A surface-mounted regulator takes 24 V down to 15 V at up to 0.1 A, and its outer metal must carry that current and pass up to 0.9 W into the board's copper. The moulded body is 9 long, 10 wide and 4.4 high, with its sides drawn in by 4 degrees; from its centre on the board, the heat land, which is also the regulator's only ground connection, lies at one end, and two lands for input and output lie at the other, 2.54 to either side and under feet that end 9.5 out. Reflow is the only soldering step, and 1,000 are made a year.

Heat and load current leave at opposite ends, so each gets its own shape, stamped in copper and tinned.

The heat tab is 1.3 thick and 9 wide and lies flat on the board. It shows 1.6 beyond the body, where the solder along its edge can be seen. Its two outer corners are cut off by 0.9.

The input and output leads are 0.9 x 0.5. They leave the body 2.4 up, step down to the board and end in feet 2.4 long. The step gives them some flexibility against the stiff tab at the other end, and puts the joints clear of the body.

The middle lead is cropped 1.3 past the body's base. The board has no land for it, since the tab makes the same ground connection, and without a third foot the two live feet lie 5.08 apart.

The model, in CadQuery:

```python
"""Gate regulator leads."""

import cadquery as cq

CASE_DRAFT = 4
INCH_PITCH = 2.54
D2PAK_SIZE, D2PAK_TAB, D2PAK_LEAD, D2PAK_LEAD_Z, D2PAK_REACH, D2PAK_STUB = (9, 10, 4.4), (1.6, 1.3, 0.9), (0.9, 0.5), 2.4, 5, 1.3


def gull_wing(root, knee, heel, toe, level, thickness):
    """Section of a lead that leaves a body at level and steps down to the board."""
    return cq.Workplane("XZ").polyline([
        (root, level), (knee, level), (heel, 0), (toe, 0), (toe, thickness), (heel + thickness, thickness),
        (knee + thickness, level + thickness), (root, level + thickness),
    ]).close()


def make_gate_regulator():
    return cq.Workplane("XY").rect(*D2PAK_SIZE[:2]).extrude(D2PAK_SIZE[2], taper=CASE_DRAFT)


(length, width, _), (reach, thick, corner), (lead_w, lead_t) = D2PAK_SIZE, D2PAK_TAB, D2PAK_LEAD
knee = length / 2 + D2PAK_STUB
lead = gull_wing(
    0, knee, knee + D2PAK_STUB, length / 2 + D2PAK_REACH, D2PAK_LEAD_Z, lead_t
).extrude(lead_w / 2, both=True)

frame = (
    cq.Workplane("XY", origin=(-length / 2 - reach, 0, 0))
    .box(reach + lead_t, width - 2 * lead_t, thick, centered=(False, True, False))
    .edges("|Z").edges("<X").chamfer(corner)
)
for y in (-INCH_PITCH, INCH_PITCH):
    frame = frame.union(lead.translate((0, y, 0)))

# the cropped middle lead
middle = cq.Workplane("XY", origin=(0, 0, D2PAK_LEAD_Z)).box(
    knee, lead_w, lead_t, centered=(False, True, False)
)

result = frame.union(middle).cut(make_gate_regulator())
```
